- Job: join the front-back knob of a microscope stage to its upright shaft, and show its turn in 100 divisions, readable from above.
- Datum: top of the fixed, dry nylon washer (6.4 x 12 mm) on which the part turns under 25 N.
- Shaft: 3.96 mm, with a flat 1.5 mm from the axis between 0 and 4 mm. From 5 mm up it is M3, for a nut that pushes the part down to set the drag; then the part is locked.
- Knob: ABS, 21 mm bore, 26 mm outside, lower end at -0.1 mm, with a 3.2 mm radial hole for a hex key at 2.5 mm.
- The hexagons of two fixed discs, 15 mm over corners, reach down to -7.1 mm and must be covered.
- A larger knob turns separately around the part: 35 mm mouth, rim at -6.6 mm.
- Worst torque: 0.8 N·m, either way.
- Part and knob lift off together for servicing.
- Indoors, 0 to 40 °C; 1,000 a year.

While the nut sets the drag, the dial must slide on the shaft; afterwards it must pass on 0.8 N·m. A plain 4 mm bore and an M3 x 8 set screw on the flat do both. The edge of the screw's tip, about 1 mm from its middle, takes 0.8 N·m / 1 mm = 800 N. Over 7.5 mm of thread that is 800 / (π × 3 × 7.5 × 0.5) = 23 MPa, light for 6061-T6. The 5 mm hub leaves 1 mm of metal above and below the thread.

I turn the dial, anodise it black and then engrave it, so the lines are bright. A 21.04 mm spigot presses into the knob, up to a shoulder. The 17 mm recess clears the discs by 1 mm a side and is 7.3 mm deep, so it hides them.

The 34 mm rim runs 0.5 mm inside the large knob's mouth. Its 1.5 mm band lifts the lines 0.8 mm clear of that knob's edge. From there a 55° cone narrows to the small knob's 26 mm, so the lines show from above, about 1 mm apart. As drawn, though, they can't be read: no part beside them has a mark to count from. The stage's fixed top lies 12 mm lower, where a view 5° askew would misread by a whole division. So I ask the larger knob's designer for one radial line across the top of its rim, before the dial is made: a groove 0.3 mm wide and 0.2 mm deep, filled with white paint, as that knob is black. That serves while only the front-back knob turns; once the larger knob is turned, the count starts afresh.

The model, in FreeCAD:

```python
"""Dial. Its lower edge is on z = 0, 7.3 mm below the datum; the _Z constants are heights above the stage's underside."""

from math import radians, tan
import FreeCAD as App
import Part
from FreeCAD import Vector

X_POCKET_Z = 19.6
SHAFT_D = 4
PRESS = 0.04
WASHER = (6.4, 12, 1)
SHIM = (6.06, 12, 0.5)
WAVE_H = 0.6
SLEEVE_Z = X_POCKET_Z + WASHER[2]
SLEEVE_H = 15.3
FRICTION_H = 2.5
STACK_H = WASHER[2] + SHIM[2] + WAVE_H
LOWER_DISC_Z = SLEEVE_Z + SLEEVE_H + STACK_H
UPPER_DISC_Z = LOWER_DISC_Z + 2 * FRICTION_H  # its top face
HUB_Z = UPPER_DISC_Z + STACK_H
HUB_T = 5
SET_SCREW_Z = HUB_Z + HUB_T / 2
DIAL_Z, DIAL_D, DIAL_RIM, DIAL_BORE, DIAL_TICKS, DIAL_TICK = 37.8, 34, 1.5, 17, 100, 0.1
DIAL_SLOPE = 55  # flat enough for the engraving point
GRIP_Z = 45
GRIP_BORE = 21
DIAL_WAIST = DIAL_D / 2 - (GRIP_Z - DIAL_Z - DIAL_RIM) / tan(radians(DIAL_SLOPE))


def turned(profile):
    """A profile of (radius, height), revolved about z."""
    points = [Vector(x, 0, z) for x, z in profile]
    section = Part.Face(Part.makePolygon(points + points[:1]))
    return section.revolve(Vector(0, 0, 0), Vector(0, 0, 1), 360)


def dial_ticks():
    """Angle and length up the slope."""
    return [(360 * n / DIAL_TICKS, 3 if n % 10 == 0 else 2.5 if n % 5 == 0 else 2) for n in range(DIAL_TICKS)]


r, seat, hub, spigot = DIAL_D / 2, GRIP_Z - DIAL_Z, HUB_Z - DIAL_Z, (GRIP_BORE + PRESS) / 2
top = hub + HUB_T
dial = turned([(DIAL_BORE / 2, 0), (r, 0), (r, DIAL_RIM), (DIAL_WAIST, seat), (spigot, seat), (spigot, top - 0.4),
               (spigot - 0.4, top), (SHAFT_D / 2, top), (SHAFT_D / 2, hub),
               (DIAL_BORE / 2, hub)])  # drawn plain where a knurl bites into the knob
dial = dial.cut(Part.makeCylinder(1.5, spigot + 1, Vector(0, 0, SET_SCREW_Z - DIAL_Z), Vector(1, 0, 0)))  # M3

slope = App.Placement(Vector(r, 0, DIAL_RIM), App.Rotation(Vector(0, 1, 0), DIAL_SLOPE - 90))
vee = Part.Face(Part.makePolygon([
    Vector(-DIAL_TICK, 0, 0),
    Vector(DIAL_TICK, -3.6 * DIAL_TICK, 0),
    Vector(DIAL_TICK, 3.6 * DIAL_TICK, 0),
    Vector(-DIAL_TICK, 0, 0),
]))
ticks = []
for a, length in dial_ticks():
    turn = App.Placement(Vector(0, 0, 0), App.Rotation(Vector(0, 0, 1), a))
    ticks.append(vee.extrude(Vector(0, 0, length)).transformed((turn * slope).toMatrix()))
dial = dial.cut(ticks)

result = dial
Part.show(result)
```
